Job: the replaceable seal between the stopper and the glass mouth of a swing-top bottle for still drinks, syrup and oil. Zero is the stopper's shoulder, and depths run downward.

The shoulder is 23 mm across. Under it the stopper has a band, 14.2 mm tapering to 14.0 mm, down to 2 mm; then a stem narrowing to 10.6 mm near 7 mm; then, from 7.5 mm, a button 13.9 mm across, over which the seal is stretched by hand. Shut, the flat of the lip lies at 3 mm. It runs from 21 to 27 mm across, with a 1.5 mm radius into an 18 mm bore; the lip is 32 mm across outside.

The wires of the closure yield about 1 mm for every 220 N. We want about 200 N when shut and a squeeze near 20%, so that the rubber does not take a set. Inside pressure reaches 0.5 bar. It must suit food and washing at 80 °C. Quantity: 200,000 a year.

At 200 N the wires give 0.9 mm, and a fifth of a 5 mm flange is 1 mm. So the free rubber should overlap the lip by about 1.9 mm. With the lip 3 mm below the shoulder, I make the flange 4.9 mm thick at the lip's inner edge, in food-grade silicone of 45 Shore A.

The underside slopes from 3.2 mm thick at the rim to 6 mm at the sleeve, so it finds the mouth and centres the stopper as it goes down. The sleeve starts at 18.4 mm, a light press in the 18 mm bore, and tapers to 16 mm.

The hole is 12.4 mm at the top, so the band stretches it by 15% and seals there too. Its lower end is 10 mm and grips the stem; going over the button stretches it 39%, which fingers can do.

It is compression moulded and post-cured. The flange, 28.4 mm across, has a round rim where the mould parts, away from the sealing face.

The part in FreeCAD (millimetres):

```python
"""Gasket."""

import FreeCAD as App
import Part
from FreeCAD import Vector

head_foot_d = 23
stem_d = 10.4
stem_l = 7.5
seat_drop = 0.3
band_d = 14.2
edge_r = 0.5
flange_d, rim_t = 28.4, 3.2
flange_t = 6  # at the sleeve
sleeve_d, sleeve_end_d = 18.4, 16
stem_grip, band_grip = 0.3, 0.9

rim = (flange_d - rim_t) / 2
step, tip = Vector(sleeve_d / 2, 0, -flange_t), Vector(sleeve_end_d / 2, 0, -stem_l)
waist = Vector(stem_d / 2 - stem_grip, 0, -stem_l)
root = Vector(band_d / 2 - band_grip, 0, -seat_drop)

rim_top, rim_bottom = Vector(rim, 0, 0), Vector(rim, 0, -rim_t)
rim_arc = Part.Arc(rim_top, Vector(flange_d / 2, 0, -rim_t / 2), rim_bottom)
sides = Part.makePolygon(
    [rim_bottom, step, tip, waist, root, Vector(head_foot_d / 2, 0, 0), rim_top]
)
profile = Part.Face(Part.Wire([rim_arc.toShape()] + sides.Edges))
gasket = profile.revolve(Vector(0, 0, 0), Vector(0, 0, 1), 360)

# the corners at step, tip, waist and root
corners = [
    e
    for e in gasket.Edges
    if isinstance(e.Curve, Part.Circle)
    and e.isClosed()
    and e.Curve.Radius < sleeve_d / 2 + edge_r
]
gasket = gasket.makeFillet(edge_r, corners)

result = gasket
Part.show(result)
```
